- Job: shut in the mains terminals behind the inlet panel of a telescope's base, and keep two data cables apart from them.
- Datums: the panel's outer face and the flange it stands on. The panel is 60 wide, 80 high and 4 thick. It has two free M4 clearance holes, 25 either side of centre and 56 up.
- The inlet's tabs reach 30 behind the datum face. Its cord rises through the flange 39 behind, and two earth studs stand 44.5 behind, 21 either side.
- Two data sockets sit 70 up, 12 either side of centre. Their cables leave toward the rear.
- Room: the drum's opening is 67 wide and 83.5 high; a rotor turns 58 behind the datum face.
- 230 V, indoors but damp. Removable with a tool only.
- 60 a year.

Live tabs need an insulating, flame-retardant box, and 60 a year doesn't pay for a mould, so I print it in ABS V0. The flange closes the bottom and the panel closes the front, which leaves me three sides, a roof and a shelf, all 2.5 mm thick.

The back wall's outside is 52 mm behind the datum face, 6 mm short of the rotor, and still clears the earth terminals inside. A shelf 59 mm up separates mains from data. The channel above it is open at the rear, so the data cables leave without entering the mains space.

Two solid corners under the shelf take heat-set M4 inserts in line with the panel's holes. The front 4 mm is recessed with 0.3 mm of play round the panel, so its edges are covered too. The part prints standing on its back wall; every wall then rises straight and nothing overhangs.

CAD program (CadQuery, mm):

```python
"""Inlet cover. x runs outward from the rotor's axis, so the panel's outer face lies at x = 217; z runs up from the flange."""

import cadquery as cq

INLET_R = 217
INLET_PANEL = (60, 80, 4)
INLET_BACK, INLET_WALL, INLET_SHELF, INLET_COVER_SCREW = 165, 2.5, 59, (25, 56)  # the mains terminals lie in a closed box, outside the rotor


def mirrored(half):
    return [*half, *[(-x, y) for x, y in reversed(half)]]


def block(x0, x1, half, z0, z1):
    """A box from x0 to x1 and z0 to z1, symmetric in y."""
    return cq.Workplane("XY", origin=(x0, 0, z0)).box(x1 - x0, 2 * half, z1 - z0, centered=(False, True, False))


half, top, panel = INLET_PANEL[0] / 2 + 0.3, INLET_PANEL[1] + 0.3, INLET_R - INLET_PANEL[2]
boss_y, boss_z = INLET_COVER_SCREW[0] - 5, INLET_COVER_SCREW[1] - 5
screw_y, screw_z = INLET_COVER_SCREW

terminal_box = (
    cq.Workplane("YZ", origin=(INLET_BACK + INLET_WALL, 0, 0))
    .polyline(mirrored([(half, 0), (half, boss_z), (boss_y, boss_z), (boss_y, INLET_SHELF)]))
    .close()
    .extrude(panel - INLET_BACK - INLET_WALL)
)
screw_holes = (
    cq.Workplane("YZ", origin=(panel, 0, screw_z))
    .pushPoints([(-screw_y, 0), (screw_y, 0)])
    .circle(5 / 2)
    .extrude(-8)
)

result = (
    block(INLET_BACK, INLET_R, half + INLET_WALL, 0, top + INLET_WALL)
    .cut(block(panel, INLET_R, half, 0, top))
    .cut(terminal_box)
    .cut(block(INLET_BACK, panel, half, INLET_SHELF + INLET_WALL, top))
    .cut(screw_holes)  # for heat-set inserts
)
```
